- Twelve of these in each robot, 720 a year, each at the end of a pivot that carries a rod.
- It clamps the inner rings of two 17 × 30 × 7 ball bearings, with a spacer between them, against the pivot's shoulder.
- Datum: the free face of the last inner ring. The ring's face runs from 17 to about 21 mm diameter; the outer ring must not be touched.
- The pivot's end lies 0.6 mm inside the datum, and has a 10 mm recess, 2.5 mm deep.
- An M6 screw comes through the pivot from the far end, and its tip stands 7.9 mm out from the datum.
- The far end is where the screw is driven; this piece must be held still from the side meanwhile.
- Load: the screw's full clamping force, under constant small swings.

The clamping force has to go into the inner ring alone. A flange of 20.5 mm bears on that ring and stays off the outer one. Because the pivot ends 0.6 mm short, the flange always meets the ring first.

A 9.9 mm pilot, 2.5 mm long, enters the recess and keeps the nut central on a ring only 2 mm wide. The pilot also lengthens the thread: the M6 screw engages over 7.9 + 2.5 = 10.4 mm, about 1.7 diameters, which suits an aluminium thread. 7075 is chosen for its strength there, at little weight on a moving arm.

Behind the 3.5 mm flange, a 13 mm neck has two flats 10 mm apart for a spanner. The nut is turned from bar, and the flats are milled.

The part in build123d (millimetres):

```python
"""Lug nut."""

from functools import cache
from build123d import *

EDGE = 0.5  # lead-in chamfer of turned edges and seats
PITCH = {3: 0.5, 4: 0.7, 5: 0.8, 6: 1, 8: 1.25, 10: 1.5, 12: 1.75}
TRUNNION_SHOULDER_D = 20.5
LUG_NUT_FLANGE, LUG_NUT_H, LUG_NUT_D, LUG_NUT_FLATS, LUG_NUT_PILOT_D, LUG_NUT_PILOT = 3.5, 8.5, 13, 10, 10, 2.5
BASE, HANG = (Align.CENTER, Align.CENTER, Align.MIN), (Align.CENTER, Align.CENTER, Align.MAX)


def section(outside, inside=(), edge=EDGE, chamfers=None, rounds=None):
    """Half the section of a turned piece. outside and inside list (diameter, from z, to z) upward. Square outer
    corners are broken by edge; chamfers and rounds give other sizes to the corners at (diameter, z)."""
    chamfers, rounds = chamfers or {}, rounds or {}
    inside = inside or [(0, outside[0][1], outside[-1][-1])]
    corners = [(d, z) for d, *ends in outside for z in ends] + [(d, z) for d, *ends in inside for z in ends][::-1]
    spots, points = [Vector(d / 2, z) for d, z in corners], []
    for i, (corner, spot) in enumerate(zip(corners, spots)):
        before, after = spot - spots[i - 1], spots[(i + 1) % len(spots)] - spot
        square = abs(before.dot(after)) < 1e-6 and before.cross(after).Z > 0 and spot.X > 0 and corner not in rounds
        size = chamfers.get(corner, min(edge, before.length / 4, after.length / 4)) if square else 0
        points += [spot - before.normalized() * size, spot + after.normalized() * size] if size else [spot]
    with BuildSketch(Plane.XZ) as half:
        Polygon(*points, align=None)
        for (d, z), radius in rounds.items():
            fillet(half.vertices().sort_by_distance((d / 2, z))[0], radius)
    return half.sketch


def drilled(places, diameter, depth, lead_in=0):
    with Locations(*places):
        Cylinder(diameter / 2, depth, align=HANG, mode=Mode.SUBTRACT)
        if lead_in:
            Cone(diameter / 2, diameter / 2 + lead_in, lead_in, align=HANG, mode=Mode.SUBTRACT)


def tapped(places, size, depth, blind=True):
    """A metric thread; a blind one is drilled two and a half pitches deeper."""
    drilled(places, size, depth)
    if blind:
        drilled(places, round(size - PITCH[size], 1), depth + 2.5 * PITCH[size])


def lug_nut_section():
    return section([(LUG_NUT_PILOT_D - 0.1, -LUG_NUT_PILOT, 0), (TRUNNION_SHOULDER_D, 0, LUG_NUT_FLANGE), (LUG_NUT_D, LUG_NUT_FLANGE, LUG_NUT_H)], edge=0.3)


@cache
def make_lug_nut():
    with BuildPart() as nut:
        revolve(lug_nut_section(), Axis.Z)
        with Locations(*[(0, side * (LUG_NUT_FLATS + LUG_NUT_D) / 2, LUG_NUT_FLANGE) for side in (1, -1)]):
            Box(LUG_NUT_D, LUG_NUT_D, LUG_NUT_H, align=BASE, mode=Mode.SUBTRACT)
        tapped([Pos(0, 0, LUG_NUT_H)], 6, LUG_NUT_H + LUG_NUT_PILOT, blind=False)
    return nut.part


result = make_lug_nut()
```
